Please draw the lid for the service opening in the robot's sloping front, 37.5 degrees from level. Measure x from the centre and v downhill from the slope's upper crease.

- Opening: x ±180, v 60 to 240, corners of radius 12.
- Foam strip round it: 10 wide, starting 3 outside the opening. It seals when squeezed to 8, which sets the lid's underside 8 above the panel.
- Two friction hinges, 2.3 N m each: pins at v 36, M5 holes in their leaves at x ±108 and ±132, v 67.
- Quarter-turn lock: 19 round with flats 16 apart, at x 0, v 215.
- A stop button and an antenna begin at x 225.

The lid opens 110 degrees, must stay where it is left, and is opened with gloves on. Rain and wash water run down over it. 60 a year.

The foam pushes all round while the lock pulls at one point, so a flat sheet would bow and leak. I make the lid a shallow pan from 1.5 mm DC01, laser cut, bent and powder coated.

It is 396 x 216 mm and laps the opening by 18 mm, which covers the foam's 13. The upper edge and both sides are bent down 8 mm; that stiffens the lid, sheds water outside the foam and leaves 1.5 mm to the panel.

The lower edge is turned up instead, 30 mm long at 35 degrees: a gloved finger gets under it without a handle. The 8 mm edges need a narrow die.

The hinge screws go into four M5 clinch nuts, which hang in the opening and touch nothing. The lock's hole has its flats, so the barrel cannot turn. The lid weighs about 1.2 kg: 1.2 × 9.81 × 0.12 = 1.4 N m, which the hinges' 4.6 N m hold at any angle.

The model, in CadQuery:

```python
"""Hatch. A shallow pan: its rim keeps it flat on the seal. The lower edge is turned up, for the fingers."""

import math
import cadquery as cq

SIDES = (-1, 1)  # left, right
CLINCH_HOLE = {4: 5.4, 5: 6.4, 6: 8.7}
SKIN = 1.5
HATCH_HALF, HATCH_FROM, HATCH_TO, HATCH_LAP, HATCH_RIM = 180, 60, 240, 18, 8  # measured down the front slope
TAB_L, TAB_ANGLE = 30, 35  # the hatch's finger tab
HINGE_X = 120
HINGE_AT = 36
HINGE_HOLES = (-17, 31)
HINGE_PITCH = 24
LOCK_AT = 215

RELIEF = 5  # the walls stop short of the corners
BEND = 2 * SKIN  # outside radius; the inside radius is SKIN

x1 = HATCH_HALF + HATCH_LAP
y0, y1 = HATCH_FROM - HATCH_LAP, HATCH_TO + HATCH_LAP
rim_z = SKIN - HATCH_RIM
sin, cos = math.sin(math.radians(TAB_ANGLE)), math.cos(math.radians(TAB_ANGLE))
tab_y = y1 - SKIN * math.tan(math.radians(TAB_ANGLE / 2))  # where the tab's bend starts
tip_y, tip_z = y1 + TAB_L * cos, SKIN + TAB_L * sin

plate = cq.Workplane("XY", origin=(0, y0 + BEND, 0)).box(
    2 * (x1 - BEND), tab_y - y0 - BEND, SKIN, centered=(True, False, False)
)

# upper rim, skin and finger tab
lengthwise = (
    cq.Workplane("YZ")
    .moveTo(y0, rim_z)
    .lineTo(y0, SKIN - BEND)
    .tangentArcPoint((y0 + BEND, SKIN), relative=False)
    .lineTo(tab_y, SKIN)
    .tangentArcPoint((tab_y + SKIN * sin, 2 * SKIN - SKIN * cos), relative=False)
    .lineTo(tip_y, tip_z)
    .lineTo(tip_y + SKIN * sin, tip_z - SKIN * cos)
    .lineTo(tab_y + BEND * sin, 2 * SKIN - BEND * cos)
    .tangentArcPoint((tab_y, 0), relative=False)
    .lineTo(y0 + BEND, 0)
    .tangentArcPoint((y0 + SKIN, SKIN - BEND), relative=False)
    .lineTo(y0 + SKIN, rim_z)
    .close()
    .extrude(x1 - RELIEF, both=True)
)

# side rims
crosswise = (
    cq.Workplane("XZ", origin=(0, y0 + RELIEF, 0))
    .moveTo(0, SKIN)
    .lineTo(x1 - BEND, SKIN)
    .tangentArcPoint((x1, SKIN - BEND), relative=False)
    .lineTo(x1, rim_z)
    .lineTo(x1 - SKIN, rim_z)
    .lineTo(x1 - SKIN, SKIN - BEND)
    .tangentArcPoint((x1 - BEND, 0), relative=False)
    .lineTo(0, 0)
    .close()
    .extrude(-(y1 - y0 - 2 * RELIEF))
    .mirror("YZ", union=True)
)

hinge_holes = (
    cq.Workplane("XY")
    .pushPoints([(s * HINGE_X + a * HINGE_PITCH / 2, HINGE_AT + HINGE_HOLES[1]) for s in SIDES for a in SIDES])
    .circle(CLINCH_HOLE[5] / 2)
    .extrude(SKIN)
)

# cam lock 19 x 16
lock_hole = (
    cq.Workplane("XY", origin=(0, LOCK_AT, 0))
    .circle(9.6)
    .extrude(SKIN)
    .intersect(cq.Workplane("XY", origin=(0, LOCK_AT, 0)).box(16.2, 20, 4 * SKIN))
)

result = plate.union(lengthwise).union(crosswise).cut(hinge_holes).cut(lock_hole)
```
